Each rotor of a small drone has two blades that fold flat for carrying and swing out when it spins. This is the blade for rotors that turn clockwise seen from above.

Datum: the blade's own pivot axis, root underside z = 0. All in mm.
- Pivot 4.5 from the rotor's axis; its twin's pivot is 9 away. Rotor no more than 112 across.
- It turns on a screw with a 2.4 shoulder and a head 3.4 across and 1.3 high. Between the post below, 6.2 across, and the head there is 1.9.
- Folded, both blades point the same way, side by side.
- Thrust per blade 0.24 N at 8,350 rpm, about double at full throttle; top speed 12,000 rpm.
- It must swing freely and survive touching grass.
- 400,000 a year.

At 12,000 rpm this blade of about 0.8 g, centred some 27 mm from the rotor's axis, pulls with 0.0008 x 0.027 x 1,257² = 34 N. It must also stay stiff at 1 mm thickness. Glass-filled nylon does that, moulded with the gate at the root so that the fibres run along the blade.

The tip is 49.5 mm from the pivot, for a 108 mm rotor. The chord peaks at 13.9 mm, and pitch falls from 21° near the root to 12° at the tip, where the air meets the blade faster. Thickness goes from 1.6 to 0.95 mm, with blunt 0.7 mm edges so that the mould fills.

Folded pivots are only 9 mm apart, less than the chord. The high leading edge and low trailing edge let the two blades overlap like slats.

The eye is 1.7 mm thick, which leaves 0.2 mm under the screw's head to swing freely. The head sits in a 4.0 mm counterbore, inside a root 3.3 mm high.

The model, in build123d:

```python
"""Clockwise propeller blade."""

import functools
import math
from build123d import *

CARRIER_H, ROOT_D, ROOT_H = 3.3, 6.2, 3.3
BELL_COLLAR_H = 0.6
BLADE_EYE_H, BLADE_PLAY = 1.7, 0.2
BLADE_SCREW = dict(head=3.4, head_h=1.3, shoulder=2.4, shoulder_h=CARRIER_H - BELL_COLLAR_H + BLADE_EYE_H + BLADE_PLAY, thread=1.6, length=2.2, pitch=0.35, key=1.5, socket=0.9)
BLADE_EDGE = 0.7  # blunt edges, so that they fill
BLADE_ROWS = [
    (1.2, 2.3, -2.3, 1.5, 6, 1.6),
    (4.5, 3.4, -4.2, 2.1, 16, 1.4),
    (10, 5.2, -6.4, 3.0, 21, 1.2),
    (17.5, 6.3, -7.6, 3.7, 19.5, 1.1),
    (27, 6.0, -7.5, 4.3, 17.5, 1.05),
    (36, 5.2, -6.7, 4.7, 15.5, 1.0),
    (43.5, 4.0, -5.2, 5.0, 13.5, 1.0),
    (48, 3.2, -4.1, 5.1, 12.5, 0.95),
    (49.5, 2.0, -2.8, 4.9, 12, 0.95),
]


def peg(x, y, d, z0, z1, draft=0.0):
    """A round boss or hole that is d across at z0 and narrows toward z1."""
    at = Plane((x, y, z0), x_dir=(1, 0, 0), z_dir=(0, 0, math.copysign(1, z1 - z0)))
    height = abs(z1 - z0)
    return Solid.make_cone(d / 2, d / 2 - height * slope(draft), height, at) if draft else Solid.make_cylinder(d / 2, height, at)


def slope(degrees):
    return math.tan(math.radians(degrees))


def smooth(rows, count, pace):
    """Rows at even steps on curves that pass through the given ones without overshoot; pace: the columns that measure a step."""
    steps = [math.hypot(*(b[i] - a[i] for i in pace)) for a, b in zip(rows, rows[1:])]
    rates = [[(v - u) / h for u, v in zip(a, b)] for a, b, h in zip(rows, rows[1:], steps)]
    tangents = [rates[0], *([2 * p * q / (p + q) if p * q > 0 else 0 for p, q in zip(a, b)] for a, b in zip(rates, rates[1:])), rates[-1]]
    out = []
    for i in range(count):
        s, k = i * sum(steps) / (count - 1), 0
        while k < len(steps) - 1 and s > steps[k]:
            s, k = s - steps[k], k + 1
        t, h = s / steps[k], steps[k]
        out.append([(1 + 2 * t) * (1 - t) ** 2 * a + t * (1 - t) ** 2 * h * p + t * t * (3 - 2 * t) * b + t * t * (t - 1) * h * q
                    for a, b, p, q in zip(rows[k], rows[k + 1], tangents[k], tangents[k + 1])])
    return out


def camber_point(row, t):
    """On the mean line of a blade that lies along +y and leads toward -x; t runs from the trailing edge (0) to the leading edge (1)."""
    y, lead, trail, height, pitch, _ = row
    chord = lead - trail
    return Vector(-trail - t * chord, y, height - (1 - t) * chord * slope(pitch) + 0.16 * chord * t * (1 - t))


BLADE_STEPS = [0, 0.12, 0.3, 0.5, 0.7, 0.88, 1]


def blade_stations():
    return smooth(BLADE_ROWS, 22, (0, 1, 2))


def blade_section(row):
    half = [Vector(0, 0, (BLADE_EDGE + (row[5] - BLADE_EDGE) * (4 * t * (1 - t)) ** 0.5) / 2) for t in BLADE_STEPS]
    upper, lower = ([camber_point(row, t) + h * way for t, h in zip(BLADE_STEPS, half)] for way in (1, -1))
    return Wire([Edge.make_spline(upper, parameters=BLADE_STEPS), Edge.make_line(upper[-1], lower[-1]),
                 Edge.make_spline(lower, parameters=BLADE_STEPS), Edge.make_line(lower[0], upper[0])])


@functools.cache
def make_anticlockwise_blade():
    with BuildPart() as blade:
        add(peg(0, 0, ROOT_D, 0, ROOT_H))
        fillet(blade.edges().group_by(Axis.Z)[-1], 0.3)
        add(Solid.make_loft([blade_section(row) for row in blade_stations()]))
        add(peg(0, 0, BLADE_SCREW["head"] + 0.6, BLADE_EYE_H, 6), mode=Mode.SUBTRACT)
        add(peg(0, 0, BLADE_SCREW["shoulder"] + 0.2, -1, 6), mode=Mode.SUBTRACT)
    return blade.part


part = make_anticlockwise_blade()

with BuildPart() as other_hand:
    add(part.mirror(Plane.YZ))

result = other_hand.part
```
